We need a mount for the two drive motors of a small pipe crawler, inside its dry hull. It also holds the rear bearings of the shafts they drive. Take the motors' front face as y = 0, forward positive, and the hull's shelf as z = 0.

The two shaft axes are at x = ±16, z = 11. Each gearhead is 26 mm across, with a pilot 13 x 1.5 and four M3 threads on a 20 mm circle. Each bearing is 6 x 13 x 5, with its front face at y = 28, where a pinion's hub runs against it. Between them turns a coupling 12 across, from y = 2 to 20, with cross pins at y = 6 and 16. These are driven in on the bench, once shafts, bearings and motors are together and before they go into the hull. The hull is 59 wide inside, and its lid is 30 above the shelf. The shelf ends at y = 0; behind it the floor lies 12 lower, which makes room for the gearheads.

Each motor reacts up to 3.2 N m, in both directions. Yearly need: 60.

Motor and bearing must share an axis, because a rigid coupling joins their shafts. One milled block of 6061-T6 does this: the bearing seat and the gearhead's pilot bore lie on one line in the same piece.

The block is 28 long, 58.6 wide and 24 high. At the front, each bearing presses 5 mm deep against a shoulder with a 10 mm hole. From the rear, a 13 mm bore takes the pilot and goes on 21 mm deep, which leaves 0.5 mm round the coupling. Long M3 screws pass through from the front into the gearhead.

A 5 mm hole runs from top to bottom over each coupling pin, so a punch reaches it from above and an anvil supports it from below. Two M4 screws and two 3 mm dowels sit in the solid web between the bores. The dowels let the aligned drive line come out and go back to the same place.

The part in CadQuery (millimetres):

```python
"""Motor block.

Here y runs rearward, with the motors' front face at y = 125, and the hull's shelf is at z = -11.
"""

import math
import cadquery as cq

AXLE_Y = 74
MOTOR_FLOOR = -11
LAY_X = 16
PINION_END = 23
MOTOR_FACE = 125
MOTOR_SCREW_R = 10
COUPLING_Y = 105
COUPLING_PINS = (4, 14)
BLOCK_X = 29.3
BLOCK_TOP = 13
MOTOR_BLOCK_SCREWS = [(0, 106), (0, 116)]
MOTOR_BLOCK_DOWELS = [(0, 99.7), (0, 122.3)]
CLEARANCE = {1.6: 1.8, 2: 2.4, 2.5: 2.9, 3: 3.4, 4: 4.5, 5: 5.5, 6: 6.6}
CAP_HEAD = {1.6: 3, 2: 3.8, 2.5: 4.5, 3: 5.5, 4: 7, 5: 8.5, 6: 10}
SNUG = 0.01
SLIP = 0.03
SIDES = (-1, 1)


def ring_of(r, count, start=0):
    return [(r * math.cos(math.radians(start + 360 * k / count)), r * math.sin(math.radians(start + 360 * k / count))) for k in range(count)]


def seat(wp, d, deep, lead=0.4):
    """A bore with a lead-in."""
    return wp.cskHole(d, d + 2 * lead, 90, deep)


MOTOR_SCREWS = ring_of(MOTOR_SCREW_R, 4, 45)


def make_motor_block():
    front = AXLE_Y + PINION_END
    front_plane = cq.Workplane("XZ", origin=(0, front, 0))
    rear_plane = cq.Workplane("ZX", origin=(0, MOTOR_FACE, 0))  # local x is z, local y is x
    top_plane = cq.Workplane("XY", origin=(0, 0, BLOCK_TOP))
    floor_plane = cq.Workplane("YX", origin=(0, 0, MOTOR_FLOOR))  # local x is y, local y is x

    p = (
        cq.Workplane("XY", origin=(0, front, MOTOR_FLOOR))
        .box(2 * BLOCK_X, MOTOR_FACE - front, BLOCK_TOP - MOTOR_FLOOR, centered=(True, False, False))
        .edges("|Z")
        .fillet(1)
    )
    p = seat(p.copyWorkplane(front_plane).pushPoints([(s * LAY_X, 0) for s in SIDES]), 13 - SNUG, 5, 0.3)  # 686
    p = seat(p.copyWorkplane(rear_plane).pushPoints([(0, s * LAY_X) for s in SIDES]), 13, MOTOR_FACE - COUPLING_Y + 1, 0.3)  # pilot of the 26 mm gearhead
    p = (
        p.copyWorkplane(front_plane)
        .pushPoints([(s * LAY_X, 0) for s in SIDES])
        .hole(10)
        .copyWorkplane(front_plane)
        .pushPoints([(s * LAY_X + x, z) for s in SIDES for x, z in MOTOR_SCREWS])
        .hole(CLEARANCE[3])
        .copyWorkplane(top_plane)
        .pushPoints([(s * LAY_X, COUPLING_Y + y) for s in SIDES for y in COUPLING_PINS])
        .hole(5)  # for the pin punch above and its anvil below
        .copyWorkplane(top_plane)
        .pushPoints(MOTOR_BLOCK_SCREWS)
        .cboreHole(CLEARANCE[4], CAP_HEAD[4] + 0.5, 6)
    )
    return seat(p.copyWorkplane(floor_plane).pushPoints([(y, x) for x, y in MOTOR_BLOCK_DOWELS]), 3 + SLIP, 5, 0.3)


result = make_motor_block()
```
